Top of the turning bell of a drone's outrunner motor. It joins the magnet ring, shaft and propeller hub. 8,000 a year.

Datum: shaft axis, at the top of the upper bearing; heights upward.

- Shaft: 17.03 mm, pressed in from above. Its 22 mm head rests on the cap at height 18.
- The bearing's inner ring, at height 0, takes a contact no wider than 22 mm.
- The steel magnet ring is 140 mm outside and 135 mm inside. It ends at height 10 and has eight radial M3 screws at height 3. The magnets inside it end at height -3.
- The propeller hub sits on height 18, with M5 screws at ±14 and ±11 mm. It is 126 mm long and 40 mm wide, with round ends; its length lies along the ±14 mm.
- The fixed windings reach height 2 between radii of 43 and 58 mm. Their core, 125 mm across, ends at height -3. A fixed tower of 46 mm diameter ends at height 0.
- 590 N of lift at the hub, 40 N m of torque, 2,300 rpm.
- The windings need a flow of cooling air. Spray gets in.

It must run true at 2,300 rpm, so bore, skirt and seats are turned from a 6061 slug. Hollows, vents and threads are then milled and drilled.

The hub's four screws pull the cap up against the shaft's head, and so pass the lift to the shaft. Only the middle needs depth: a boss of 48 mm diameter, 11 mm thick, holds the four M5 threads and most of the press fit. A 22 mm neck reaches down to the bearing's inner ring.

The disc outside the boss carries only torque and the ring's weight, so 3 mm is enough. Between the vents 40 N m makes little more than 1 MPa. Eight slots of 22 x 9 mm at a radius of 59 mm let the turning bell draw air up past the windings. The hub covers most of two of them; the other six are free, so about four fifths of the area stays open.

The skirt, 134.9 mm across, centres the magnet ring, and a rim above it rests on the ring's edge. The skirt is 3.4 mm thick and thickens to bosses only at the eight M3 threads, to save turning mass.

The model, in CadQuery:

```python
"""Bell cap. Its z = 0 lies 88 mm below the brief's datum, so the top of the upper bearing is at z = 88."""

import cadquery as cq

TOWER_TOP = 88
SHAFT_D = 17
BELL_D = 140
BELL_WALL = 2.5
BELL_SEAM = 98
BELL_TOP = 106
BELL_SKIRT = 86
BELL_SCREWS, BELL_SCREW_Z, VENT_R, VENT_SIZE = 8, 91, 59, (22, 9)
SPACER_D = 22
HUB_SCREWS = [(x, y) for x in (-14, 14) for y in (-11, 11)]


def spun(outline):
    """A body of revolution about Z from its (radius, height) corners."""
    return cq.Workplane("XZ").polyline(outline).close().revolve(360, (0, 0, 0), (0, 1, 0))


SKIRT_R = BELL_D / 2 - BELL_WALL - 0.06
CAP_TOP = [(SHAFT_D / 2 + 0.5, BELL_TOP), (BELL_D / 2 - 6, BELL_TOP), (BELL_D / 2, BELL_SEAM + 2), (BELL_D / 2, BELL_SEAM)]
CAP_SKIRT = [(SKIRT_R, BELL_SEAM), (SKIRT_R, BELL_SKIRT + 0.5), (SKIRT_R - 0.5, BELL_SKIRT)]
CAP_POCKET_R, CAP_FLOOR, CAP_BOSS_R, CAP_BOSS_Z = 61, BELL_TOP - 3, 24, 95
CAP_HOLLOW_R = 64
CAP_UNDER = [(CAP_POCKET_R, BELL_SKIRT), (CAP_POCKET_R, CAP_FLOOR), (CAP_BOSS_R, CAP_FLOOR), (CAP_BOSS_R, CAP_BOSS_Z), (SPACER_D / 2, CAP_BOSS_Z), (SPACER_D / 2, TOWER_TOP), (SHAFT_D / 2, TOWER_TOP), (SHAFT_D / 2, BELL_TOP - 0.5)]


def bell_vents():
    return (
        cq.Workplane("XY", origin=(0, 0, CAP_FLOOR))
        .polarArray(VENT_R, 0, 360, BELL_SCREWS)
        .slot2D(*VENT_SIZE, 90)
        .extrude(10)
    )


def bell_hollow():
    """The skirt is thin between the bosses of its screws."""
    height = CAP_FLOOR - BELL_SKIRT
    base = cq.Workplane("XY", origin=(0, 0, BELL_SKIRT))
    bosses = base.polarArray(CAP_POCKET_R + 6.2, 180 / BELL_SCREWS, 360, BELL_SCREWS).circle(6).extrude(height)
    return (
        base.circle(CAP_HOLLOW_R)
        .extrude(height)
        .cut(bosses)
        .edges("|Z")
        .filter(lambda edge: abs(edge.Center().y) > 0.01)
        .fillet(8.5)
        .cut(base.circle(CAP_BOSS_R).extrude(height))
    )


cap = (
    spun(CAP_TOP + CAP_SKIRT + CAP_UNDER)
    .cut(bell_hollow())
    .cut(bell_vents())  # the bell draws its cooling air out through these
    .cut(cq.Workplane("XY").pushPoints(HUB_SCREWS).circle(2.5).extrude(BELL_TOP))
)

bell_screw = cq.Workplane("YZ", origin=(BELL_D / 2 - 0.1, 0, BELL_SCREW_Z)).circle(1.5).extrude(-12)
for k in range(BELL_SCREWS):
    cap = cap.cut(bell_screw.rotate((0, 0, 0), (0, 0, 1), (k + 0.5) * 360 / BELL_SCREWS))

result = cap
```
